A ring-shaped choke sits flat against a circuit board, and its enamelled wire must not rub on the copper tracks there. Design what goes between them. All sizes are from the choke's axis.

The winding is 17.8 mm across with a 5.9 mm eye, and its face is flat only between diameters 9.7 and 14. Two wire tails go through 1.45 mm holes in the board, centred 8.25 mm from the axis. A 3 mm hole for pouring resin reaches 2.9 mm from the axis and must stay clear.

The part has to hold the choke in place until its tails are soldered. The voltage across it is 40 V in normal use, with spikes to 94 V. Room between winding and board is 1 mm at most. Resin later surrounds it all. We build 100,000 units a year with one in each.

Nothing here asks for more than a flat ring, so it is die-cut from 0.5 mm pressboard, self-adhesive on both faces. That thickness insulates far beyond 94 V and takes up half the room allowed. The adhesive holds the choke for soldering.

The outside diameter is 14.5 mm. It covers the winding's flat face, which ends at 14 mm, and stays nearly 0.3 mm clear of the tail holes, whose near edges lie 7.5 mm from the axis. The inside diameter is 7.5 mm, well within the flat's 9.7 mm, and leaves more than 0.8 mm beside the pouring hole. With no notch or tab it can be laid down at any angle.

The model, in build123d:

```python
"""Choke washer."""

from build123d import *

SEAT_OD, SEAT_ID, SEAT_T = 14.5, 7.5, 0.5  # insulating washer between the winding and the board's copper

with BuildPart() as washer:
    with BuildSketch():
        Circle(SEAT_OD / 2)
        Circle(SEAT_ID / 2, mode=Mode.SUBTRACT)
    extrude(amount=SEAT_T)

result = washer.part
```
